- Where a drone's spray module bolts up to its flight deck, this piece fills the space between them and keeps the bolt in place when they part.
- Datum: the bolt's axis on the rail's top face, z up.
- Below: an aluminium rail 40 mm wide with a 2 mm top wall. An M8 bolt comes up through it, its head inside the rail.
- Above: a 3 mm tie plate, its underside at z = 9, then the deck. A lock nut goes on from the top, where nobody can hold the bolt's head.
- Load: clamping force, about 250 N of pull at full thrust, and the rail's twist.
- Spray mist, daily washing.
- 16,000 a year.

The nut is turned from above while the bolt's head is out of reach, so something must hold the bolt. A thread through the block does it: the bolt is screwed up through the rail and block until its head is tight under the rail's top wall. It then neither turns with the nut nor drops out when the module comes off.

The height is 9 mm, given by the gap, which leaves more than one diameter of M8 thread. The block is 40 mm wide, like the rail, so that the rail's twist presses on its edges rather than bending the bolt. Along the rail 22 mm is enough, with 7 mm of metal beside the thread.

That is a plain rectangle, so it is sawn from 6061-T6 flat bar and tapped through. It has no top or bottom to mix up.

CAD program (FreeCAD, mm):

```python
"""Coupling block. As wide as the rail, to take its twist."""

import FreeCAD as App
import Part
from FreeCAD import Vector

DECK_Z = 356
MODULE_Z = 334
MODULE_RAIL = (40, 20, 2)
TIE_T = 3
BLOCK_L = 22

COUPLING_BLOCK_H = DECK_Z - MODULE_Z - MODULE_RAIL[1] / 2 - TIE_T

block = Part.makeBox(MODULE_RAIL[0], BLOCK_L, COUPLING_BLOCK_H,
                     Vector(-MODULE_RAIL[0] / 2, -BLOCK_L / 2, 0))
hole = Part.makeCylinder(8 / 2, COUPLING_BLOCK_H)

result = block.cut(hole)
Part.show(result)
```
